This part sits on the camera boom's pan actuator and carries an upright, which holds the camera. It also houses the tilt motor. One a year.

Origin: centre of the actuator's output face; z up, upright toward -y.

- Actuator: 44 mm face, 16 mm cable bore, four M4 threads on a 32 circle at 45°.
- Upright: flat face at y -62, 72 mm wide, with 4.5 mm holes at x ±21, z 11 and 35. A cable passes into it through a 9 mm hole at x 21.5, z 23.
- Tilt motor: 26 mm in diameter, 48 long, fixed to the upright and reaching inward from it at z 23.
- Camera: sweeps a radius of 137 mm about an axis at z 187, above you. A 2 mm lid must fit below that.

The upright and camera weigh about 2.5 kg. Pan torque peaks at 8 Nm. The inside holds air at 500 Pa, and at up to 1.9 kPa while it is purged.

A motor, two cables and slightly pressurised air need a closed box, and the upright needs a stiff face. I mill an open tray from 6061-T6 on three sides and close it with the lid. Bare metal faces would leak, so the joints with lid, upright and actuator, and their screws, are set in anaerobic sealant.

The camera's sweep comes down to 187 - 137 = 50 mm. The tray is 46 high, so with the lid it leaves 2 mm.

It is 72 mm wide, like the upright. From the flat at y -62 it runs to y 115, where it ends in a half round. Walls are 7 mm, enough for the lid's four M3 threads. The wall behind the upright is 10.5 mm, so its four M4 threads hold well.

A 27 mm hole in that wall lets the tilt motor slide in with the upright, 4 mm clear of the floor. Beside it is the 9 mm cable hole.

The 6 mm floor has the 16 mm cable bore and four countersunk M4 holes, whose heads lie flush under the motor and cables.

The model, in CadQuery:

```python
"""Support base. Heights here are above the ground: the actuator's output face, the brief's z 0, lies at z 718."""

import cadquery as cq

SUPPORT_Z, SUPPORT_TOP, SUPPORT_HALF, SUPPORT_WALL, SUPPORT_END = 718, 764, 36, 7, 115
UPRIGHT_IN = 62
TILT_Z = 905
TILT_MOTOR_Z = TILT_Z - 164  # a belt in the upright joins the motor to the camera's axis, 164 above it
TILT_MOTOR = (26, 48, 19, 3, 5, 21)
PITCH = {3: 0.5, 4: 0.7, 5: 0.8, 6: 1, 8: 1.25, 10: 1.5, 12: 1.5, 16: 1.5, 20: 1.5, 25: 1.5}  # M12 to M25 are gland threads
CLEARANCE = {3: 3.4, 4: 4.5, 5: 5.5, 6: 6.6, 8: 9, 10: 11}
SUNK_HEAD = 2.24


def both(size):
    return -size, size


def grid(xs, ys):
    return [(x, y) for x in xs for y in ys]


def tapped(m, depth):
    """The cutter of a blind tapped hole: it stands at its major diameter and ends in the drill's point."""
    core = m - PITCH[m]
    end = depth + 2 * PITCH[m]
    return (
        cq.Workplane("XZ")
        .polyline([(0, 0), (m / 2, 0), (m / 2, -depth), (core / 2, -depth), (core / 2, -end), (0, -end - 0.3 * core)])
        .close()
        .revolve(360, (0, 0), (0, 1))
        .val()
    )


SUPPORT_LID_SCREWS = grid(both(SUPPORT_HALF - SUPPORT_WALL / 2), (-45, 70))
UPRIGHT_SCREWS = grid(both(21), (TILT_MOTOR_Z - 12, TILT_MOTOR_Z + 12))
UPRIGHT_PASSAGE = (21.5, TILT_MOTOR_Z)

floor = SUPPORT_Z + 6
inner_half = SUPPORT_HALF - SUPPORT_WALL
inner_front = -UPRIGHT_IN + SUPPORT_WALL * 1.5

pocket = (
    cq.Workplane("XY", origin=(0, inner_front, floor))
    .box(2 * inner_half, SUPPORT_END - SUPPORT_WALL - inner_front, SUPPORT_TOP - floor, centered=(True, False, False))
    .edges("|Z and >Y")
    .fillet(inner_half - 1)
    .edges("|Z and <Y")
    .fillet(SUPPORT_WALL)
)

base = (
    cq.Workplane("XY", origin=(0, -UPRIGHT_IN, SUPPORT_Z))
    .box(2 * SUPPORT_HALF, SUPPORT_END + UPRIGHT_IN, SUPPORT_TOP - SUPPORT_Z, centered=(True, False, False))
    .edges("|Z and >Y")
    .fillet(SUPPORT_HALF - 1)
    .cut(pocket)
)

on_floor = cq.Workplane("XY", origin=(0, 0, floor))
base = base.copyWorkplane(on_floor).pushPoints([(0, 0)]).hole(16, 6)
base = (
    base.copyWorkplane(on_floor)
    .polarArray(32 / 2, 45, 360, 4)
    .cskHole(CLEARANCE[4], round(SUNK_HEAD * 4 + 0.05, 1), 90, 6)
)

lid_screw = tapped(3, 9)
base = (
    base.copyWorkplane(cq.Workplane("XY", origin=(0, 0, SUPPORT_TOP)))
    .pushPoints(SUPPORT_LID_SCREWS)
    .eachpoint(lambda place: lid_screw.moved(place), combine="cut")
)

on_upright = cq.Workplane("XZ", origin=(0, -UPRIGHT_IN, 0))  # x along the camera, y up, z out through the upright
base = base.copyWorkplane(on_upright).pushPoints(UPRIGHT_SCREWS).hole(4, 11)
base = base.copyWorkplane(on_upright).pushPoints([(0, TILT_MOTOR_Z)]).hole(TILT_MOTOR[0] + 1, 12)
base = base.copyWorkplane(on_upright).pushPoints([UPRIGHT_PASSAGE]).hole(9, 17)

result = base
```
